- Drives the main gear of a toy quadcopter's rotor; 400,000 a year.
- Main gear: acetal, 60 teeth, module 0.3, 20°, profile shift -0.4, outside diameter 18.36 mm. Centres are 10.35 mm apart.
- Measured from the motor's front face, the gear's teeth lie between 1.2 and 3.1 mm. The housing floor is at 4.2 mm.
- Motor shaft: 1 mm round, plain, 3.1 mm long.
- The motor is fitted with the pinion already on it, through a 4.2 mm hole.
- 1.04 mN m at peak, up to 35,200 rpm, no grease.
- Damp storage, warm motor; it must neither slip nor creep along the shaft.

Centres of 10.35 mm at module 0.3 leave 9 teeth beside the gear's 60. So few teeth would be badly undercut, so the profile is shifted outward by 0.4, which matches the gear's -0.4. At full height the shifted teeth would end almost in a point; cutting the outside to 3.44 mm leaves a tip about 0.1 mm wide.

It is moulded in PA6, since unlike plastics run dry better together than acetal on acetal.

The bore is 0.95 mm, 0.05 mm tight on the shaft, and its limits keep it between 0.03 and 0.09 mm. About 0.6 mm of wall is left under the tooth roots. The far end is closed by a 0.6 mm cap: the shaft's end seats on it, which sets the height without a gauge, and the mould can feed the part at its centre. With 3.2 mm of length the teeth cover the gear's full width and stay 0.5 mm off the housing floor.

The part in CadQuery (millimetres):

```python
"""Pinion. z = 0 is the outside of the cap, 3.7 mm from the motor's front face; z runs toward the motor."""

import math
import cadquery as cq

MODULE = 0.3
PINION_TEETH = 9
SHIFT = 0.4
BACKLASH = 0.1
PINION_D = 3.44
PINION_L, PINION_BORE, CAP_T = 3.2, 0.95, 0.6


def turned(*profile):
    """A half section of (radius, height) points, revolved about z."""
    return cq.Workplane("XZ").polyline(profile).close().revolve(360, (0, 0), (0, 1))


def gear_outline(teeth, shift, outer):
    """Involute spur teeth, 20 degrees, with one tooth on +x."""
    pitch, pressure = MODULE * teeth / 2, math.radians(20)
    base, root = pitch * math.cos(pressure), pitch - MODULE * (1.35 - shift)
    thick = MODULE * (math.pi / 2 + 2 * shift * math.tan(pressure)) - BACKLASH / 2
    start = max(base, root)
    middle = (start + outer) / 2

    def involute(a):
        return math.tan(a) - a

    def half(r):
        return thick / (2 * pitch) + involute(pressure) - involute(math.acos(min(base / r, 1)))

    def at(r, side, tooth):
        angle = 2 * math.pi * tooth / teeth + side * half(r)
        return r * math.cos(angle), r * math.sin(angle)

    outline = cq.Workplane("XY").moveTo(*at(root, -1, 0))
    for k in range(teeth):
        if k > 0:
            outline = outline.lineTo(*at(root, -1, k))
        if root < start:
            outline = outline.lineTo(*at(start, -1, k))
        outline = (
            outline.threePointArc(at(middle, -1, k), at(outer, -1, k))
            .lineTo(*at(outer, 1, k))
            .threePointArc(at(middle, 1, k), at(start, 1, k))
        )
        if root < start:
            outline = outline.lineTo(*at(root, 1, k))
    return outline.close()


def blind_bore(d, floor, mouth):
    return turned((0, floor), (d / 2, floor), (d / 2, mouth - 0.3), (d / 2 + 0.15, mouth), (0, mouth))


pinion = (
    gear_outline(PINION_TEETH, SHIFT, PINION_D / 2)
    .extrude(PINION_L)
    .cut(blind_bore(PINION_BORE, CAP_T, PINION_L))
)

result = pinion
```
